- Shields an upright servo motor on a robot's turntable from falling scale and knocks.
- Datum: the robot's upright axis at its foot; x forward, y left, z up.
- Motor: 174 mm square, centred at x 0, y −171, from z 470 to 740.
- Its encoder plug leaves toward −x at z 712 and its cable drops from there.
- Upper fixing: a wall face at y −47, with M8 threads at x ±60, z 779.
- Lower fixing: a ledge face at y −312, with M8 threads at x −65 and 5, z 459.
- The motor must shed its heat, and the guard must come off without disturbing cables.
- Foundry dust and splashes.
- 1,000 a year.

The two fixing faces lie 265 mm apart and both look to −y, so one bent sheet can join them: a flange on the wall, a roof, a sloped shoulder and a side wall down to the ledge. It is cut on the laser from 3 mm S235, bent and powder coated. Fixed at top and bottom, it needs no ribs.

The roof's underside is at z 749, 9 mm over the motor. The side wall stands 54 mm off the motor, and the front stays open, so air can get past it.

At the rear a skirt hangs from the roof to z 648. A 44 mm wide slot, open at the bottom, straddles the encoder's plug, so the guard lifts off upward with the cable in place. The holes are 10 mm for M8 screws, which takes up 1 mm each way sideways and in height. Along y, the screws' own direction, they give nothing: there the long side wall springs, at less than 10 N a millimetre, as its screws draw it onto the ledge. The side wall's lower front corner is cut away.

CAD program (CadQuery, mm):

```python
"""J1 motor guard."""

import cadquery as cq

J1_PINION = (2.5, 21)  # module, teeth
J1_WHEEL = (2.5, 116)
RIB_RIGHT = -47
GUARD_THICK = 3
LEDGE_Y = -312


def centres(a, b):
    module, teeth = a
    return module * (teeth + b[1]) / 2


J1_MOTOR_Y = -centres(J1_PINION, J1_WHEEL)
J1_GUARD_BOLTS = [(x, RIB_RIGHT, 779) for x in (-60, 60)] + [(x, LEDGE_Y, 459) for x in (-65, 5)]


def pad(on, points, depth):
    """Extrudes an outline through corners (x, y, radius) along its workplane's normal."""
    body = on.polyline([(x, y) for x, y, _ in points]).close().extrude(depth)
    for x, y, radius in points:
        if radius:
            middle = on.plane.toWorldCoords((x, y, depth / 2)).toTuple()
            body = body.edges(cq.selectors.NearestToPointSelector(middle)).fillet(radius)
    return body


def folded(path, thickness):
    """The outline of a bent strip: path is one face of it, and the metal lies to its left."""
    points = [cq.Vector(*point) for point in path]
    ways = [(b - a).normalized() for a, b in zip(points, points[1:])]
    near, far = [], []
    for point, into, out in zip(points, [ways[0], *ways], [*ways, ways[-1]]):
        turn = into.cross(out).z
        across = point + cq.Vector(0, 0, 1).cross(into + out) * (thickness / (1 + into.dot(out)))
        bent = abs(turn) > 1e-6
        near.append((point.x, point.y, bent * thickness * (2 if turn > 0 else 1)))
        far.append((across.x, across.y, bent * thickness * (2 if turn < 0 else 1)))
    return near + far[::-1]


top, outer, rear = 752, LEDGE_Y - GUARD_THICK, -96

guard = pad(
    cq.Workplane("YZ", origin=(rear + 2 * GUARD_THICK, 0, 0)),
    folded(
        [(RIB_RIGHT - GUARD_THICK, 794), (RIB_RIGHT - GUARD_THICK, top), (outer + 35, top), (outer, top - 25), (outer, 447)],
        GUARD_THICK,
    ),
    95 - (rear + 2 * GUARD_THICK),
)

# skirt
skirt = pad(
    cq.Workplane("XZ", origin=(0, -68, 0)),
    folded([(-70, top), (rear, top), (rear, 648)], GUARD_THICK),
    -68 - (outer + 40),
)

# for the encoder's plug
plug = (
    cq.Workplane("YZ", origin=(rear - 1, J1_MOTOR_Y, (620 + 734) / 2))
    .rect(44, 734 - 620)
    .extrude(6)
    .edges("|X")
    .fillet(12)
)

notch = pad(
    cq.Workplane("XZ", origin=(0, outer + 4, 0)),
    [(30, 440, 0), (100, 440, 0), (100, 705, 0), (30, 680, 10)],
    5,
)

result = guard.union(skirt).cut(plug).cut(notch)
for bolt in J1_GUARD_BOLTS:
    result = result.cut(cq.Workplane("XZ", origin=bolt).circle(10 / 2).extrude(5, both=True))
```
